This nest holds one microplate or tip rack on the flat deck of a pipetting machine. Origin at the nest's centre, x along the plate, mm.
- Plates measure 127.76 x 85.48 and arrive from above, by hand or by gripper.
- The deck has 3 mm dowels, 2 high, at (-12, -50.5) and (12, 50.5), and M4 threads at (0, ±50.5).
- Nests repeat every 150 in x and 101 in y, so two rows meet at one M4 thread.
- Gripper fingers 28 wide close on the middle of both long sides, down to 3.5 above the deck.
- A leaf spring pushes the plate toward -x and -y. It needs M2 threads at (26.25, 52) and (36.25, 52), and it crosses the nest's corner down to y = 38 on the right side.
- Pressing on tips loads the nest with 600 N downward.
- Wiped with 70% ethanol.
- 150 a year with new machines; customers buy more.

Customers will add more of these, so the nest is one folded piece of 1.5 mm steel DC01, laser-cut and painted, with a flat floor glued in. It lies flat on the deck, which takes the 600 N directly.

Eight upright guides enclose 128.5 x 86.3, about 0.4 of play on each side, which the spring takes up. The guides are about 12 high. From 6 upward they flare by 15°, so a plate that arrives up to about 2 mm off still drops in.

The floor is a 1 mm stainless sheet of 128 x 85.8. It is a piece of its own, which still has to be drawn, and is glued in after painting. Without it a plate with a square lower edge would not lie flat: the guides' inside bends of 0.75 leave 127.0 x 84.8 of flat steel, and the spring would push the plate up onto them, by as much as 0.75 on two sides. On the floor plates sit 1 higher, 2.5 above the deck, and clear the bends by 0.25. The fingers' ends stay 1 above it.

The floor is notched round each guide, 11 wide and 0.75 deep, which leaves 0.25 to the bend. Between the guides it ends only 0.25 from the line of their faces, so a thin rim pushed against them still stands on it. The corner under the spring is cut off by 7, down to y = 35.9.

On the long sides the guides stand at x = ±52.5 and leave 95 free for the fingers. One guide on the right is centred at y = 29 instead of 35, because the spring's end comes down to 38.

Two ears reach out to the dowels, with 3.1 holes. These and the M2 threads are masked before painting, since 0.06 of paint on the wall would leave 2.98, too tight for a 3 mm dowel. Their slanted edges cut through the M4 holes, so each ear takes half a screw head and the next row's ear takes the other half, with 0.5 between them.

A 5 mm hole at (-31, 30), through steel and floor, marks row A.

The part in FreeCAD (millimetres):

```python
"""Locator. Each ear takes half a screw, which it shares with the locator in the next row."""

import math
import FreeCAD as App
import Part
from FreeCAD import Vector


def row(pitch, count=2, middle=0):
    return [middle + pitch * (k - (count - 1) / 2) for k in range(count)]


PLACE_PITCH = 101
DOWEL_X = 12
NEST_L, NEST_W = 128.5, 86.3  # SBS nest for a plate of 127.76 x 85.48
GUIDE_W, GUIDE_X, GUIDE_Y, GUIDE_H, FLARE_Z, FLARE, LOCATOR_T = 10, row(105), row(70), 12, 6, 15, 1.5
GUIDES = ([(x, NEST_W / 2, 0) for x in GUIDE_X] + [(x, NEST_W / 2, 180) for x in GUIDE_X]
          + [(x, NEST_L / 2, 90) for x in GUIDE_Y] + [(x, NEST_L / 2, -90) for x in (-29, GUIDE_Y[1])])  # one stands back for the spring
LEAF_X = (22.5, 40)
LOCATOR_DOWELS, EAR_Y = [(s * DOWEL_X, s * PLACE_PITCH / 2) for s in (-1, 1)], PLACE_PITCH / 2 + 6
EAR_ROOT_X, EAR_TIP_X = 10.5, 8.5  # the ears' slants clear those of the next row's locator


def holes(places, d):
    return [Part.makeCylinder(d / 2, LOCATOR_T + 2, Vector(x, y, -1)) for x, y in places]


def sheet(*points):
    corners = [Vector(x, y, 0) for x, y in points]
    return Part.Face(Part.makePolygon(corners + corners[:1])).extrude(Vector(0, 0, LOCATOR_T))


def guide():
    """An upright tab with a flared lead-in, its inner face on y = 0. The bend's inside radius is 0.75, more than the plate's play, so the floor, a piece of its own, lifts plates over it."""
    slope = math.radians(FLARE)
    lean = (GUIDE_H - FLARE_Z) * math.tan(slope)
    inner = LOCATOR_T / 2
    outer = inner + LOCATOR_T
    x = -GUIDE_W / 2

    def bend(y, z, radius, start, end):
        angles = [math.radians(a) for a in (start, (start + end) / 2, end)]
        return [Vector(x, y + radius * math.cos(a), z + radius * math.sin(a)) for a in angles]

    foot = (-inner, LOCATOR_T + inner)
    flare = (LOCATOR_T + inner, FLARE_Z - inner * math.tan(slope / 2))
    tip = Vector(x, LOCATOR_T + lean, GUIDE_H)
    outline = [
        [Vector(x, -3, 0)],
        bend(*foot, outer, -90, 0),
        bend(*flare, inner, 180, 180 - FLARE),
        [tip],
        [tip + Vector(0, -LOCATOR_T * math.cos(slope), LOCATOR_T * math.sin(slope))],
        bend(*flare, outer, 180 - FLARE, 180),
        bend(*foot, inner, 0, -90),
        [Vector(x, -3, LOCATOR_T)],
    ]
    edges = []
    for k, points in enumerate(outline):
        if len(points) == 3:
            edges.append(Part.Arc(*points).toShape())
        following = outline[(k + 1) % len(outline)]
        edges.append(Part.LineSegment(points[-1], following[0]).toShape())
    tab = Part.Face(Part.Wire(edges)).extrude(Vector(GUIDE_W, 0, 0))
    corners = [e for e in tab.Edges if abs(e.Length - LOCATOR_T) < 0.01 and e.CenterOfMass.z > GUIDE_H]
    return tab.makeFillet(4, corners)


edge = (NEST_W - LOCATOR_T) / 2
end = (NEST_L - LOCATOR_T) / 2
locator = sheet((-end, -edge), (end, -edge), (end, edge), (-end, edge))
ears = [
    sheet((-38, -edge), (-41, -49), (-32, -EAR_Y), (-EAR_TIP_X, -EAR_Y), (EAR_ROOT_X, -edge)),
    sheet((-EAR_ROOT_X, edge), (46, edge), (46, EAR_Y), (EAR_TIP_X, EAR_Y)),
]
tab = guide()
tabs = [tab.translated(Vector(x, y, 0)).rotated(Vector(0, 0, 0), Vector(0, 0, 1), angle) for x, y, angle in GUIDES]
locator = locator.multiFuse(ears + tabs).removeSplitter()

cutters = holes([(-31, 30)], 5)  # marks the side of row A
cutters += holes(LOCATOR_DOWELS, 3.1)
cutters += holes([(0, y) for y in row(PLACE_PITCH)], 4.5)  # Locator screw
cutters += holes([(x, 52) for x in row(10, 2, sum(LEAF_X) / 2)], 2)  # Leaf screw
locator = locator.cut(cutters)

result = locator
Part.show(result)
```
